- Closes the end of a guide rail, so that the rows of rollers on its flanks cannot creep out.
- Rail end face: 27 mm wide and 12 mm high, with two M3 threads on its middle height, 5.5 mm either side of centre.
- A V groove about 3.3 mm deep runs along each flank. The roller strip's ribs reach 2.1 mm into it.
- Moving guides pass 1.8 mm from each flank; the rail stands on a flat seat that continues past its end.
- At rest 5 mm is free ahead of the front end, screw heads included; a knock takes 1.2 mm of it.
- Load: the light push of a creeping row.
- Greased surroundings. 6,000 a year.

The load is slight and the part flat, so a 1 mm stamping is enough. With M3 button heads 1.65 mm high it takes 2.65 mm of the 3.8 mm left in a knock. Stainless 304 needs no coating, and tumbling takes off the burr.

The outline is 26.6 x 11.6 mm, 0.2 mm inside the rail's edge all round. Shifted by the 0.2 mm of play in its holes, it comes level with the rail's edge at most, and so neither rubs on the seat below nor reaches toward the passing guides. Turned by the same play, up to 2°, it would put a lower corner about 0.25 mm below the rail (5.8 + 12.3 x 0.4 / 11 = 6.25 mm from the middle, against 6 mm) and could hold the rail off its seat. So its screws are tightened while the rail lies on a surface plate, which keeps both corners up.

It still covers the groove: the strip's ribs overlap the plate by 1.9 mm on each side and stop against it.

Two 3.4 mm holes, 11 mm apart, give the M3 screws room and keep the plate from turning further. The corners have a 1 mm radius. The plate is symmetrical, so it fits either way round and at both ends.

CAD program (CadQuery, mm):

```python
"""Rail stopper."""

import cadquery as cq

RAIL_W = 27
RAIL_H = 12
STOPPER_T, STOPPER_INSET, STOPPER_HOLE, STOPPER_R = 1, 0.2, 3.4, 1
STOPPER_Y = (-5.5, 5.5)  # the rail stopper's screws
width = RAIL_W
holes = STOPPER_Y

stopper = (
    cq.Workplane("XY")
    .rect(RAIL_H - 2 * STOPPER_INSET, width - 2 * STOPPER_INSET)
    .extrude(STOPPER_T)
    .edges("|Z")
    .fillet(STOPPER_R)
    .faces(">Z")
    .workplane(origin=(0, 0, STOPPER_T))
    .pushPoints([(0, y) for y in holes])
    .hole(STOPPER_HOLE)
)

result = stopper
```
